- Closes and protects one end of a bicycle lock's crossbar. The same piece, turned half round, must fit the other end.
- All positions from the crossbar's middle, at its underside.
- Steel tube, 28 wide × 32 high, its long edges rounded to a 6 mm radius, from height 5 to 37, ending at x = 83. A plug stands 1.5 mm out from that end, 22 wide from height 8 to 34; its flange makes it 25 wide from height 18 to 30. One side has a 5 mm hole at x = 77.5, height 30.5, for a retaining pin with a 7 mm head.
- Shackle leg at x = 64 with a rubber seal: 19 mm bead from height 37 to 40, then a 17 mm neck up to 45.2. The bead must be kept down.
- Middle shell: its seam starts at x = 52, height 26.5, and leans inward 38° from upright going up.
- Coloured panel: fills the side below height 26.5, from x = 52 to 77.5. Its outer edge leans inward 18.5° going down. Its tab, 8 wide, reaches over the cap's floor to x = 73, from height 2.4 to 3.9.
- Crossbar limits: 110 mm from the middle, 45 mm deep.
- A 1.4 kg lock dropped 1 m: 14 J. Sun, rain, -20 to 50 °C.
- 100,000 a year, two per lock.

Drops and sunlight settle the material: ASA, moulded with walls of about 2 mm; roof and floor thicken to about 3 mm toward the outer end. The mould has front and back halves, a core for the hollow and another for the seal's hole. The hollow climbs by 4° toward the raised outer corner, so its core leaves in one straight pull.

The end reaches x = 95. Inside it, two flat ribs stop 0.2 mm short of the tube's end, so a knock passes into steel after a small give. Long ribs along the hollow meet the tube's sides with no clearance and steady the cap.

The top hole is 17 mm at its lower edge, smaller than the 19 mm bead, so the seal stays under the cap. One side has a 7.2 mm hole for the pin's head; on the turned cap it comes to the other face. The mouth follows both seams with a gap of 0.1 to 0.2 mm. Slanted grooves and a facet shape the upper corner.

CAD program (FreeCAD, mm):

```python
"""End cap."""

import FreeCAD as App
import Part
from FreeCAD import Vector
from math import cos, radians, sin, tan

LEG_X = 64
HALF_LENGTH, HEIGHT, HOLLOW_R = 95, 41, 800
HALF_DEPTH = 18.5
WALL = 2
RIB_T = 1.5
CAP_PROUD = 1
CAP_BEVEL = 0.8
SEAM = 0.1
WAIST_Z, POINT_X, WINDOW_X, KINK_Z = 26.5, 52, 77.5, 22
SLANT, TOP_SLANT = 18.5, 38  # degrees from upright, below and above the waist
GROOVE_X, GROOVE_Z, GROOVE_W, GROOVE_H, GROOVE_PITCH, GROOVE_DEPTH = 60.5, 31.5, 2.6, 5.5, 5.3, 0.7
FACET_X, FACET_Z, FACET_LEAN = 73, 31.5, 28
COLLAR_D, COLLAR_Z = 17, 45.2  # the top of the leg seal
BEAD_D = 19
BEAD_Z = 39.5
CAP_PIN_X, CAP_PIN_Z, CAP_PIN_HEAD = 77.5, 30.5, 7
CAP_CORE_TILT, END_CROWN, DRAFT = 4, 4, 0.6
BODY_HALF = 83
BODY_W = 28
BODY_H = 32
BODY_WALL = 2.5
BODY_Z = 5
FLOOR_Z, ROOF_Z = BODY_Z + BODY_WALL, BODY_Z + BODY_H - BODY_WALL
PLAY = 0.2
CAP_CORE_AXIS = Vector(cos(radians(CAP_CORE_TILT)), 0, sin(radians(CAP_CORE_TILT)))


def section(x, half, bottom, top, waist=WAIST_Z, full=0.7):
    """Outline of the shell across x, widest at the waist; crest and keel fall away to both sides for draft."""
    edges = []
    for side in (1, -1):
        for z, k in ((top, full), (bottom, 0.85)):
            y, rise = side * half, z - waist
            points = (x, y, waist), (x, y - 0.2 * side, waist + k * rise), (x, k * y, z - 0.01 * rise), (x, 0, z)
            curve = Part.BezierCurve()
            curve.setPoles([Vector(*p) for p in points])
            edges.append(curve.toShape())
    return Part.Wire(Part.sortEdges(edges)[0])


def crest(x):
    return HEIGHT + x * x / (2 * HOLLOW_R)


def slanted(x, z):
    """The point at height z of a seam that crosses the waist at x."""
    return x - abs(z - WAIST_Z) * tan(radians(SLANT if z < WAIST_Z else TOP_SLANT)), z


def polygon(*points):
    return Part.makePolygon([Vector(x, y, 0) for x, y in points + points[:1]])


def rectangle(width, height, x=0):
    w, h = width / 2, height / 2
    return polygon((x - w, -h), (x + w, -h), (x + w, h), (x - w, h))


def rounded(points, y, corner, radius):
    """Closed outline across y, with one of its corners rounded."""
    points = [Vector(x, y, z) for x, z in points]
    tip = points[corner]
    back = (points[corner - 1] - tip).normalize()
    ahead = (points[corner + 1] - tip).normalize()
    half_angle = back.getAngle(ahead) / 2
    start = tip + back * (radius / tan(half_angle))
    end = tip + ahead * (radius / tan(half_angle))
    middle = tip + (back + ahead).normalize() * (radius / sin(half_angle) - radius)

    before = points[:corner] + [start]
    after = [end] + points[corner + 1:] + points[:1]
    edges = [Part.makeLine(a, b) for a, b in zip(before, before[1:])]
    edges.append(Part.Arc(start, middle, end).toShape())
    edges += [Part.makeLine(a, b) for a, b in zip(after, after[1:])]
    return Part.Wire(edges)


def plane(origin, x_dir, normal):
    """Placement of a drawing plane."""
    x_dir, normal = Vector(*x_dir), Vector(*normal)
    return App.Placement(Vector(*origin), App.Rotation(x_dir, normal.cross(x_dir), normal, "ZXY"))


def drafted(placement, outlines, depth, taper):
    """Outlines drawn on a plane, extruded with draft; their corners stay sharp."""
    solids = []
    for outline in outlines:
        end = outline.makeOffset2D(-depth * tan(radians(taper)), join=2).translated(Vector(0, 0, depth))
        solid = Part.makeLoft([outline, end], True)
        solid.Placement = placement
        solids.append(solid)
    return solids


def cap_end(inset):
    """All that lies inboard of the cap's kinked and crowned end."""
    sides = []
    for y, x in ((22, HALF_LENGTH - inset - END_CROWN), (0, HALF_LENGTH - inset), (-22, HALF_LENGTH - inset - END_CROWN)):
        points = [(0, -20), (x - (KINK_Z + 20) * tan(radians(SLANT)), -20), (x, KINK_Z), (x - 1, 70), (0, 70)]
        sides.append(rounded(points, y, 2, 10 - inset))
    return Part.makeLoft(sides, True, False, False, 8)


def cap_mouth():
    """All that lies inboard of the cap: its slanted seam and the window for the insert."""
    points = [(10, -25), slanted(WINDOW_X + SEAM, -25), (WINDOW_X + SEAM, WAIST_Z + SEAM), (POINT_X + SEAM, WAIST_Z + SEAM),
              slanted(POINT_X + 2 * SEAM, 70), (10, 70)]
    mouth = rounded(points, -3 * HALF_DEPTH, 2, 3)
    return Part.Face(mouth).extrude(Vector(0, 6 * HALF_DEPTH, 0))


def cap_room():
    """The hollow of the cap, with its ribs; it climbs toward the raised corner."""
    start, half = 38, HALF_DEPTH + CAP_PROUD / 2 - WALL + PLAY
    climb, lean = ((HALF_LENGTH - start) * tan(radians(angle)) for angle in (CAP_CORE_TILT, DRAFT))
    room = Part.makeLoft([
        section(start, half, -0.6, HEIGHT, WAIST_Z - 2),
        section(HALF_LENGTH, half - lean, climb + lean - 0.6, HEIGHT + climb - lean, WAIST_Z - 2 + climb, 0.52),
    ], True).common(cap_end(WALL))

    placement = plane((HALF_LENGTH, 0, BODY_Z + BODY_H + 5.7), (0, 1, 0), (-1, 0, 0))
    ribs = [rectangle(RIB_T + 0.3, 12, side * (BEAD_D + RIB_T) / 2) for side in (-1, 1)]
    room = room.cut(drafted(placement, ribs, 42, DRAFT))

    ribs = [rectangle(6, RIB_T + 0.3, side * (BODY_W + 5) / 2) for side in (-1, 1)]
    for z, length in ((20, 18), (31, 40)):  # crush ribs grip the body's sides, beside the window and above it
        placement = plane((HALF_LENGTH, 0, z), (0, 1, 0), CAP_CORE_AXIS * -1)
        room = room.cut(drafted(placement, ribs, length, DRAFT))

    room = room.fuse(
        Part.makeBox(BODY_HALF - start + 2, BODY_W, BODY_H - 10, Vector(start, -BODY_W / 2, BODY_Z + 5))
    )

    rib = [rectangle(13, 1.2)]
    for z in (FLOOR_Z - BODY_WALL / 2, ROOF_Z + BODY_WALL / 2):  # these take a knock to the body's end
        placement = plane((BODY_HALF + PLAY, 0, z), (0, 1, 0), CAP_CORE_AXIS)
        room = room.cut(drafted(placement, rib, HALF_LENGTH - BODY_HALF, -DRAFT))
    return room


def cap_leg_core():
    """The hole for the leg's seal."""
    height = COLLAR_Z - BEAD_Z
    flare = height * tan(radians(CAP_CORE_TILT + 1))
    return Part.makeCone(COLLAR_D / 2, COLLAR_D / 2 + flare, height, Vector(LEG_X, 0, BEAD_Z + 1))


def cap_skin():
    half = HALF_DEPTH + CAP_PROUD / 2
    cap = Part.makeLoft([section(x, half, 0, crest(x) + CAP_PROUD) for x in (36, 68, 100)], True, False, False, 8)
    cap = cap.common(cap_end(0)).common(Part.makeBox(300, 100, 300, Vector(-150, -100, -150)))

    # the rim of the end, without the level lines where its faces run into each other
    rim = [
        e for e in cap.Edges
        if e.CenterOfMass.x > BODY_HALF and e.CenterOfMass.y < -SEAM and e.BoundBox.ZLength > 0.1
    ]
    cap = cap.makeFillet(2.5, rim)
    cap = cap.cut(cap_mouth())
    # the seam's edges on the outer skin
    seam = [
        e for e in cap.Edges
        if e.CenterOfMass.x < WINDOW_X + SEAM and e.CenterOfMass.y < -SEAM and e.BoundBox.XLength > 0.1
    ]
    cap = cap.makeChamfer(CAP_BEVEL, seam)

    placement = plane((FACET_X, 0.5 - half, FACET_Z), (1, 0, 0), (0, -cos(radians(FACET_LEAN)), sin(radians(FACET_LEAN))))
    facet = polygon((0, -1), (30, -1), (30, 25), (-6, 25), (-4, 8))
    cap = cap.cut(drafted(placement, [facet], 3, -60))

    w, h, lean = GROOVE_W / 2, GROOVE_H / 2, GROOVE_H / 2 * tan(radians(TOP_SLANT))
    groove = polygon((lean - w, -h), (lean + w, -h), (w - lean, h), (-w - lean, h))
    placement = plane((GROOVE_X, GROOVE_DEPTH + 0.4 - half, GROOVE_Z), (1, 0, 0), (0, -1, 0.13))
    grooves = [groove.translated(Vector(i * GROOVE_PITCH, 0, 0)) for i in (-1.5, -0.5, 0.5, 1.5)]
    cap = cap.cut(drafted(placement, grooves, 2, -12))

    cap = cap.fuse(cap.mirror(Vector(0, 0, 0), Vector(0, 1, 0)))
    pin = Part.makeCylinder(
        CAP_PIN_HEAD / 2 + SEAM, 8, Vector(CAP_PIN_X, BODY_W / 2 - 1, CAP_PIN_Z), Vector(0, 1, 0)
    )
    return cap.cut(pin)


result = cap_skin().cut(cap_room()).cut(cap_leg_core()).removeSplitter()
Part.show(result)
```
